- Rides on a microplate and lets a detector see one well only.
- Datum: the detector's axis; z 0 is the seat it drops onto, the top of a 2 mm plate with a 26.4 mm hole.
- Above the seat: a cavity 31.2 mm across, ceiling at z 5. Three springs, 4 mm across, on a 25 mm circle, press down with 1 N in all at the seat, and with more when lifted.
- Plates: tops between z -6.2 and -5.0, wells 6.8 mm across at 9 mm pitch. They slide in from the side at up to 150 mm/s and are held in their nest with 4.5 N.
- Light guide: 8 mm rod, face at z 1.5.
- A 0.5 mm reagent jet comes in at 30° to the axis, which it crosses at z -7.5. Its nozzle stays above z 4.
- Washed by hand between users.
- Needed: 200 a year.

Acetal slides on polystyrene without scratching it, stands washing and turns cleanly, so this is a black acetal turning.

A flange 31 mm across and 1.5 thick rests on the seat and gives the springs a landing. Under the 5 mm ceiling it leaves 3.5 mm of float. The 26 mm body passes the hole with 0.2 mm all round. Its underside hangs at z -6.5, so even the lowest plate lifts it by 0.3 mm and contact is sure.

The nose is a flat ring from 6 to 13 mm across. It covers the rib round the open well and reaches past the neighbours' edges, which begin 5.6 mm from the axis. From there a 30° ramp rises to the body. An arriving plate edge climbs it with little more than 1 N of side force, well under the 4.5 N that holds the plate.

Inside, a cone opens from the 6 mm aperture to 19 mm at the top, clear of rod and jet. The aperture's straight land is only 1 mm high. On the highest plate the jet still passes 0.7 mm inside its edge.

CAD program (CadQuery, mm):

```python
"""Mask. The plate's edge lifts it by the ramp, and it slides over the wells on its nose.

The brief's z 0, the seat, lies at z 76 here (COLLAR_Z).
"""

from math import radians, tan
import cadquery as cq

COLLAR_Z = 76
MASK_D = 26
MASK_FLANGE = 31
MASK_Z = 69.5
MASK_T = 1.5
APERTURE = 6
MASK_NOSE, MASK_RAMP, MASK_THROAT, MASK_LAND = 13, 30, 19, 1


def turned(*points):
    """A round piece from half its section, as (radius, z)."""
    return cq.Workplane("XZ").polyline(points).close().revolve(360, (0, 0), (0, 1))


body, flange, top = MASK_D / 2, MASK_FLANGE / 2, COLLAR_Z + MASK_T
ramp = MASK_Z + (MASK_D - MASK_NOSE) / 2 * tan(radians(MASK_RAMP))
mask = turned(
    (APERTURE / 2, MASK_Z),
    (MASK_NOSE / 2, MASK_Z),
    (body, ramp),
    (body, COLLAR_Z),
    (flange, COLLAR_Z),
    (flange, top),
    (MASK_THROAT / 2, top),
    (APERTURE / 2, MASK_Z + MASK_LAND),
)

result = mask
```
